We need 50,000 a year of the housing section between a small servo's gears and its electronics, 32 x 16.8 mm in outline, meeting covers at heights 7.7 and 19.7 mm above the servo's base, with four 1.6 mm screws passing through at x ±14.1, y ±6.5 from the centre. From below it takes a 13 mm motor (x 8.25, face at 17.7, boss 4 mm, M1.6 screws at y ±4.5) and an angle sensor (x -7.6, flange at 13.8, 3.4 mm bush reaching 18.5, screws at y ±5.5, 2 mm shaft passing up). Above, it carries a 5 x 8 x 2 ball bearing (x -7.6, from 21.2, 130 N sideways), a 4 mm pin bush (x 1.2, 18.4 to 19.75, 50 N) and a 1.2 mm pin (x 8.25, from 22.1, 20 N), clear of an 11.8 mm wheel on x 1.2 at 19.95 to 20.75, its 3.45 mm motor pinion reaching 21.0, and a wheel of the same outside, hollowed 6.2 mm wide, turning round the pin from 21.25 to 23.7. The wheel on x 1.2 slides in from the side, along y, before its own pin.

Parts go in from both sides, so the section is a frame with a 1.1 mm deck near its top. It is moulded in ABS, parted at the lower seam; each case screw's hole is cored from both ends.

The hard spot is above the motor, where the pinion must reach its wheel while a pin stands on the same axis. A hood 5.6 mm across covers the pinion, with 0.3 mm of air inside the hollow wheel. It is cut away toward the wheel on x 1.2, which it clears by 0.3 mm, and a 3.2 mm boss on its roof holds the pin.

The bearing's inner ring is pressed on a 5.04 mm spigot. The 6.2 mm shoulder below supports that ring and stays clear of the outer one. A 2.6 mm hole lets the sensor shaft through.

Lips on the upper rim, with 0.05 mm of play, locate the top cover. The side lips are 1.8 mm high, so they engage first and guide it on. Four short tongues enter the bottom cover.

CAD program (CadQuery, mm):

```python
"""Middle case."""

import math
import cadquery as cq

CASE_L, CASE_W, CASE_R = 32, 16.8, 0.8
WALL, INSIDE_R = 1.1, 0.3
DRAFT = 0.5
SEAM_LOW, SEAM_HIGH, SEAM_BREAK = 7.7, 19.7, 0.12
TAB_W = 15.6
SCREW_X, SCREW_Y, POST_R = 14.1, 6.5, 1.8
SCREW_CLEAR = 1.8
SCREW_PILOT = 1.25
POT_SCREW_L = 4
PILOT_SPARE = 0.7
LIP_H, LIP_PLAY, LIP_T, LIP_L, END_LIP_L, LIP_X = 0.7, 0.05, 1, 3.6, 7, 9.9
SIDE_LIP_H = 1.8  # the side lips clock the top cover before the gear pins reach its bushes
TONGUE_X, TONGUE_L, TONGUE_LAP = 10.8, 2.4, 0.45
MESH_3 = (0.3, 10, 37, 0.04)
MESH_4 = (0.4, 10, 34, 0.04)  # the last two meshes run down to 0.06 under their centres; the moulds are gauged to 0.02
OUTPUT_X = (CASE_W - CASE_L) / 2
CENTRE_X = OUTPUT_X + MESH_4[0] * (MESH_4[1] + MESH_4[2]) / 2
MOTOR_X = CENTRE_X + MESH_3[0] * (MESH_3[1] + MESH_3[2]) / 2
GREASE_GAP = 0.05  # under each gear; with the gap above, each pin has 0.2 of end float
PINION_1_Z = 19.8
WHEEL_2_Z = 21.25
WHEEL_2_H = 4.1
HAT_WEB = 1.5
STAKE_H = 0.15
LEAD_IN = 0.3
PINION_2_Z = WHEEL_2_Z + WHEEL_2_H - HAT_WEB - STAKE_H
BUSH_D, BUSH_BORE, BUSH_L, BUSH_PRESS = 4, 1.21, 1.35, 0.03
LOW_BUSH_Z = PINION_1_Z - GREASE_GAP - BUSH_L
BEARING_BORE = 5
BEARING_W = 2
LOW_BEARING_Z = 21.2
BEARING_RELIEF = 0.1
SPIGOT_D = BEARING_BORE + 0.04
BUSH_BOSS_D = 6
DECK_T = 1.1
HOOD_D, HOOD_ROOF_Z, HOOD_TOP, HOOD_GAP = 5.6, 21.2, 22.1, 6.2
PIN_BOSS_D, PILOT_PLAY, POCKET_PLAY = 3.2, 0.1, 0.3
SPIGOT_SHOULDER_D, SPIGOT_GAP, SPIGOT_HOLE, SPIGOT_PAD_D = 6.2, 6.1, 2.6, 10
CRADLE_X, CRADLE_Y, CRADLE_Z = 3.4, 5, 10
MOTOR_D = 13
MOTOR_FACE_Z = 17.7
MOTOR_BOSS_D = 4
MOTOR_SCREW_Y = 4.5
POT_Z = 13.8
POT_PLATE_T = 0.8
POT_SCREW_Y, POT_EAR_D = 5.5, 3.2
POT_BUSH_D, POT_BUSH_H = 3.4, 1.1
CORNERS = [(sx * SCREW_X, sy * SCREW_Y) for sx in (-1, 1) for sy in (-1, 1)]
TONGUE_Y = CASE_W / 2 - WALL + TONGUE_LAP - LIP_T / 2


def drafted(plan, z, depth, angle=DRAFT):
    """A prism that has the plan's size at z and narrows away from it (a negative angle: widens); a negative depth runs down.

    plan(inset) gives the sketch with all its sides moved in by inset.
    """
    inset = abs(depth) * math.tan(math.radians(angle))
    far = plan(inset).moved(cq.Location((0, 0, depth)))
    return cq.Workplane(origin=(0, 0, z)).placeSketch(plan(0), far).loft(ruled=True)


def case_plan(inset):
    return (
        cq.Sketch()
        .rect(CASE_L - 2 * inset, CASE_W - 2 * inset)
        .vertices()
        .fillet(CASE_R - inset)
    )


def room_plan(inset):
    post = 2 * (POST_R + WALL + inset)
    x, y = SCREW_X + WALL / 2, SCREW_Y + WALL / 2
    post_corners = cq.selectors.BoxSelector((-x, -y, -1), (x, y, 1))
    return (
        cq.Sketch()
        .rect(CASE_L - 2 * WALL - 2 * inset, CASE_W - 2 * WALL - 2 * inset)
        .push([(sx * (SCREW_X + WALL), sy * (SCREW_Y + WALL)) for sx in (-1, 1) for sy in (-1, 1)])
        .rect(post, post, mode="s")
        .reset()
        .vertices(post_corners)
        .fillet(POST_R + inset)
        .reset()
        .vertices(-post_corners)
        .fillet(INSIDE_R + 0.1 - inset)
    )


def cradle_plan(inset):
    return (
        cq.Sketch()
        .push([(CRADLE_X, (CRADLE_Y + TAB_W / 2) / 2)])
        .rect(WALL + 0.1 - 2 * inset, TAB_W / 2 - CRADLE_Y - 2 * inset)
    )


def boss_plan(inset):
    r, end = POT_EAR_D / 2 - inset, TAB_W / 2 - inset
    return (
        cq.Sketch()
        .segment((OUTPUT_X - r, end), (OUTPUT_X - r, POT_SCREW_Y))
        .arc((OUTPUT_X - r, POT_SCREW_Y), (OUTPUT_X, POT_SCREW_Y - r), (OUTPUT_X + r, POT_SCREW_Y))
        .segment((OUTPUT_X + r, POT_SCREW_Y), (OUTPUT_X + r, end))
        .segment((OUTPUT_X + r, end), (OUTPUT_X - r, end))
        .assemble()
    )


def pad_plan(inset):
    return (
        cq.Sketch()
        .push([(TONGUE_X + WALL / 2, TONGUE_Y)])
        .rect(TONGUE_L + WALL - 2 * inset, LIP_T - 2 * inset)
    )


def room(mouth, end):
    """Inside of a case section, from its open side to its floor, with the four screw posts standing in the corners."""
    return drafted(room_plan, mouth, end - mouth).faces(">Z").edges().fillet(INSIDE_R)


def cylinder(d, x, z, height):
    return cq.Workplane(origin=(x, 0, z)).circle(d / 2).extrude(height)


def drafted_hole(d, x, y, z, depth):
    """A cored hole that is d across at its far end and widens toward its mouth at z; a negative depth runs down."""
    mouth = d + 2 * abs(depth) * math.tan(math.radians(DRAFT))
    way = cq.Vector(0, 0, math.copysign(1, depth))
    return cq.Workplane(obj=cq.Solid.makeCone(mouth / 2, d / 2, abs(depth), cq.Vector(x, y, z), way))


def lead_in(d, x, z, way, size=0.2):
    """The chamfer at the mouth of a hole that runs up (way 1) or down (-1) from z."""
    return cq.Workplane(
        obj=cq.Solid.makeCone(d / 2 + size, d / 2, size, cq.Vector(x, 0, z), cq.Vector(0, 0, way))
    )


deck_z = SEAM_HIGH - DECK_T
case = drafted(case_plan, SEAM_LOW, SEAM_HIGH - SEAM_LOW).faces("<Z").edges().chamfer(SEAM_BREAK)

# room for motor and sensor, with the motor's cradle and seat and the sensor's bosses
case = case.cut(room(SEAM_LOW, deck_z))
rib = drafted(cradle_plan, deck_z, CRADLE_Z - deck_z)
case = case.union(rib).union(rib.mirror("XZ"))
case = case.cut(drafted_hole(MOTOR_D + POCKET_PLAY, MOTOR_X, 0, SEAM_LOW, MOTOR_FACE_Z - SEAM_LOW))
seat = (
    cq.Workplane(origin=(MOTOR_X, 0, MOTOR_FACE_Z))
    .slot2D(2 * MOTOR_SCREW_Y + 2 * POST_R, 2 * POST_R, 90)
    .extrude(deck_z - MOTOR_FACE_Z)
)
case = (
    case.union(seat)
    .union(cylinder(HOOD_D, MOTOR_X, MOTOR_FACE_Z, deck_z - MOTOR_FACE_Z))
    .union(cylinder(SPIGOT_PAD_D, OUTPUT_X, MOTOR_FACE_Z, deck_z - MOTOR_FACE_Z))
)

# boss of the centre pin's bush; its floor ends at the motor's pocket, so that air lies between motor and boss
case = case.union(cylinder(BUSH_BOSS_D, CENTRE_X, LOW_BUSH_Z, deck_z - LOW_BUSH_Z))
pocket = cq.Workplane(origin=(MOTOR_X - (MOTOR_D + POCKET_PLAY) / 2, 0, LOW_BUSH_Z)).box(
    MOTOR_D, MOTOR_D, 4 * WALL, centered=(False, True, True)
)
case = case.union(cylinder(BUSH_BOSS_D, CENTRE_X, LOW_BUSH_Z, -WALL).cut(pocket))
case = case.union(
    cq.Workplane(origin=(OUTPUT_X, 0, MOTOR_FACE_Z)).box(
        CENTRE_X - OUTPUT_X, WALL, deck_z - MOTOR_FACE_Z, centered=(False, True, False)
    )
)
boss = drafted(boss_plan, POT_Z, deck_z - POT_Z, -DRAFT)
case = case.union(boss).union(boss.mirror("XZ"))

# tongues that enter the bottom cover, each on a pad of the side wall
rib = drafted(pad_plan, SEAM_LOW, deck_z - SEAM_LOW, -DRAFT)
for pad in (rib, rib.mirror("XZ")):
    case = case.union(pad).union(pad.mirror("YZ"))
tongues = (
    cq.Workplane(origin=(0, 0, SEAM_LOW))
    .rarray(2 * TONGUE_X, 2 * TONGUE_Y, 2, 2)
    .rect(TONGUE_L, LIP_T)
    .extrude(-LIP_H)
    .faces("<Z")
    .edges()
    .chamfer(0.2)
)
case = case.union(tongues)

# lips that locate the top cover
side_lips = (
    cq.Workplane(origin=(0, 0, SEAM_HIGH))
    .rarray(2 * LIP_X, CASE_W - 2 * (WALL + LIP_PLAY) - WALL, 2, 2)
    .rect(LIP_L, WALL)
    .extrude(SIDE_LIP_H)
    .faces(">Z")
    .edges()
    .chamfer(LEAD_IN)
)
end_lips = (
    cq.Workplane(origin=(0, 0, SEAM_HIGH))
    .rarray(CASE_L - 2 * (WALL + LIP_PLAY) - LIP_T, 1, 2, 1)
    .rect(LIP_T, END_LIP_L)
    .extrude(LIP_H)
    .faces(">Z")
    .edges()
    .chamfer(LEAD_IN)
)
case = case.union(side_lips).union(end_lips)

# spigot of the bearing, on a shoulder with a flat that clears the wheel on x 1.2
shoulder = cylinder(SPIGOT_SHOULDER_D, OUTPUT_X, SEAM_HIGH, LOW_BEARING_Z - SEAM_HIGH).cut(
    cq.Workplane(origin=(CENTRE_X, 0, SEAM_HIGH)).box(2 * SPIGOT_GAP, CASE_W, 10)
)
spigot = (
    cylinder(SPIGOT_D, OUTPUT_X, LOW_BEARING_Z, BEARING_W - BEARING_RELIEF)
    .faces(">Z")
    .edges()
    .chamfer(LEAD_IN)
)
case = (
    case.union(shoulder)
    .union(spigot)
    .cut(cylinder(POT_BUSH_D + PILOT_PLAY, OUTPUT_X, MOTOR_FACE_Z, POT_BUSH_H))
    .cut(drafted_hole(SPIGOT_HOLE, OUTPUT_X, 0, MOTOR_FACE_Z, LOW_BEARING_Z + BEARING_W - MOTOR_FACE_Z))
    .cut(lead_in(POT_BUSH_D + PILOT_PLAY, OUTPUT_X, MOTOR_FACE_Z, 1))
)

# hood over the motor pinion, open toward the wheel on x 1.2; it carries the 1.2 mm pin above the motor
hood = cylinder(HOOD_D, MOTOR_X, SEAM_HIGH, HOOD_TOP - SEAM_HIGH).cut(
    cq.Workplane(origin=(CENTRE_X, 0, SEAM_HIGH)).box(2 * HOOD_GAP, CASE_W, 10)
)
pin_top = PINION_2_Z - GREASE_GAP
case = (
    case.union(hood)
    .union(cylinder(PIN_BOSS_D, MOTOR_X, HOOD_ROOF_Z, pin_top - HOOD_ROOF_Z))
    .cut(cylinder(MOTOR_BOSS_D + PILOT_PLAY, MOTOR_X, MOTOR_FACE_Z, HOOD_ROOF_Z - MOTOR_FACE_Z))
    .cut(lead_in(MOTOR_BOSS_D + PILOT_PLAY, MOTOR_X, MOTOR_FACE_Z, 1))
    .cut(cylinder(BUSH_BORE, MOTOR_X, pin_top, HOOD_TOP - pin_top))
    .cut(lead_in(BUSH_BORE, MOTOR_X, pin_top, -1))
    .cut(cylinder(BUSH_D - BUSH_PRESS, CENTRE_X, LOW_BUSH_Z, BUSH_L))
    .cut(lead_in(BUSH_D - BUSH_PRESS, CENTRE_X, SEAM_HIGH, -1, 0.15))
)

# screw holes
case = case.cut(
    cq.Workplane(origin=(MOTOR_X, 0, MOTOR_FACE_Z))
    .pushPoints([(0, -MOTOR_SCREW_Y), (0, MOTOR_SCREW_Y)])
    .circle(SCREW_CLEAR / 2)
    .extrude(SEAM_HIGH - MOTOR_FACE_Z)
)
for y in (-POT_SCREW_Y, POT_SCREW_Y):
    case = case.cut(drafted_hole(SCREW_PILOT, OUTPUT_X, y, POT_Z, POT_SCREW_L - POT_PLATE_T + PILOT_SPARE))
for x, y in CORNERS:
    for seam in (SEAM_LOW, SEAM_HIGH):
        case = case.cut(drafted_hole(SCREW_CLEAR, x, y, seam, (SEAM_LOW + SEAM_HIGH) / 2 - seam))

result = case
```
